This piece forms two walls of a rotary table's motor box: one against the drive housing, one at the rear, where all lines enter.

Datum: tilt axis (y rearward, z up) and the housing's end face (x outward).
- Housing: a 1 mm gasket lies between. M5 threads at y, z = (−72, 60), (−30, −110), (30, −110); six M4 in the flush brake cover, on a 118 mm circle round the axis, one at the top.
- Inside that circle, the 40 mm spindle end and an air elbow at z = 42, reaching 18.5 mm sideways, stay free.
- Roof and end wall (one sheet, bent to 2 mm inside radius), floor and front frame enclose it: y = −92 to 62, z = −129 to 77, x up to 174.
- Motor: its 70 mm round end passes the rear wall at x = 52, z = −64 and shifts ±2 mm in x. An 88.9 mm tube covers it.
- Glands at x, z: M20 at (117, 52), (153, 52), (153, −6), (153, −112), (117, −112); M32 at (75, 45).
- Flood coolant outside.
- 200 a year.

Both walls are one 2 mm sheet of stainless 304, laser-cut and folded once, so the corner beside the housing is closed without a weld. Stainless stands the coolant unpainted, and every opening is cut in the flat in one go.

- The wall on the housing has a 68 × 86 mm window with 30 mm corners. It clears the spindle and the elbow, and stays inside the six M4 screws. They stand 59 mm apart round it and press the gasket against the brake cover, where oil or coolant could pass.
- Three 5.5 mm holes take the M5 screws further out.
- The motor's hole is 80 mm. That leaves 5 mm round the motor's end, 3 mm when it is shifted for belt tension, and a ledge inside the 88.9 mm tube that is welded over it.
- Gland holes are 20.3 and 32.3 mm, without threads: 2 mm of sheet is too thin to tap, so locknuts hold the glands.

CAD program (FreeCAD, mm):

```python
"""Box back. y and z start at the tilt axis, x at the housing's face toward the platter: its end face lies at x = 102."""

import math
import FreeCAD as App
import Part
from FreeCAD import Vector

SHEET = 2
BEND_R = 2
GASKET = 1
CLEAR = {3: 3.4, 4: 4.5, 5: 5.5, 6: 6.6, 8: 9, 10: 11, 12: 13, 20: 20.3, 32: 32.3}  # screws and glands
HOUSING_T = 102
HOUSING_W = 184
HOUSING_SIDE = HOUSING_W / 2
END_SCREWS = [(60, -72), (-110, -30), (-110, 30), (60, 72)]  # height, y on the brake side
WHEEL_AT = 52
CENTRES = 81
BIG_TEETH = 44
BELT_CENTRES = 103.52
MOTOR_DROP = 2  # with one tooth's angle of the large pulley, it gives the slope of the tilt motor's belt
BELT_DIP = math.degrees(math.asin(MOTOR_DROP / BELT_CENTRES))
TILT_BELT_ANGLE = BELT_DIP + 360 / BIG_TEETH
TILT_MOTOR = (WHEEL_AT + BELT_CENTRES * math.cos(math.radians(TILT_BELT_ANGLE)), -CENTRES + BELT_CENTRES * math.sin(math.radians(TILT_BELT_ANGLE)))
BOX_X1 = 278
BOX_Z0 = -131
BOX_Z1 = 79
BOX_BACK = 62
BOX_H = BOX_Z1 - BOX_Z0
HOOD_X = HOUSING_T + GASKET
END_WINDOW = (-34, 34, -34, 52)
END_WINDOW_R = 30
WINDOW_PCD, WINDOW_SCREWS = 118, 6  # they clamp wall and gasket to the brake cover all round the end window
CUP_HOLE = 80
GLAND_X, FEEDBACK_Z, HOSE_Z, POWER_Z = (219, 255), 52, -6, -112  # each line enters level with its socket or fitting, or below its terminals
GLANDS = [*[(x, FEEDBACK_Z) for x in GLAND_X], (GLAND_X[1], HOSE_Z), *[(x, POWER_Z) for x in GLAND_X[::-1]]]  # tilt and platter feedback, air, tilt and platter power
BOX_CONDUIT = (177, 45)


def ring_of(pcd, count, start=0):
    angles = [math.radians(start + 360 * k / count) for k in range(count)]
    return [(pcd / 2 * math.cos(a), pcd / 2 * math.sin(a)) for a in angles]


def sized(points, d):
    return [(x, y, d) for x, y in points]


WINDOW_HOLES = ring_of(WINDOW_PCD, WINDOW_SCREWS, 90)  # on the end side, the top one first


def swapped(points):
    return [(b, a) for a, b in points]


BOX_END_HOLES = sized(swapped(END_SCREWS[:3]), CLEAR[5]) + sized(WINDOW_HOLES, CLEAR[4])
BACK_HOLES = [(*TILT_MOTOR, CUP_HOLE)] + sized(GLANDS, CLEAR[20]) + sized([BOX_CONDUIT], CLEAR[32])


def angle(t):
    """One side of the bent sheet's section, t in from its outside."""
    x, y, z = HOOD_X + t, BOX_BACK - t, BOX_Z0 + SHEET
    r = BEND_R + SHEET - t
    s = r * (1 - math.sqrt(0.5))
    a, b = Vector(x, y - r, z), Vector(x + r, y, z)
    return [
        Part.LineSegment(Vector(x, -HOUSING_SIDE, z), a),
        Part.Arc(a, Vector(x + s, y - s, z), b),
        Part.LineSegment(b, Vector(BOX_X1 - SHEET, y, z)),
    ]


outside, inside = angle(0), angle(SHEET)
section = [
    *outside,
    Part.LineSegment(outside[-1].EndPoint, inside[-1].EndPoint),
    *inside[::-1],
    Part.LineSegment(inside[0].StartPoint, outside[0].StartPoint),
]
profile = Part.Wire([c.toShape() for c in section])
back = Part.Face(profile).extrude(Vector(0, 0, BOX_H - 2 * SHEET))

corner = [
    e for e in back.Edges
    if e.CenterOfMass.x > BOX_X1 - SHEET - 0.01 and e.CenterOfMass.z > BOX_Z1 - SHEET - 0.01
]
back = back.makeFillet(BEND_R, corner)

y0, y1, z0, z1 = END_WINDOW
window = Part.makeBox(SHEET, y1 - y0, z1 - z0, Vector(HOOD_X, y0, z0))
window = window.makeFillet(END_WINDOW_R, [e for e in window.Edges if abs(e.Length - SHEET) < 0.01])

holes = [Part.makeCylinder(d / 2, SHEET, Vector(HOOD_X, y, z), Vector(1, 0, 0)) for y, z, d in BOX_END_HOLES]
holes += [Part.makeCylinder(d / 2, SHEET, Vector(x, BOX_BACK, z), Vector(0, -1, 0)) for x, z, d in BACK_HOLES]
back = back.cut([window, *holes])

result = back
Part.show(result)
```
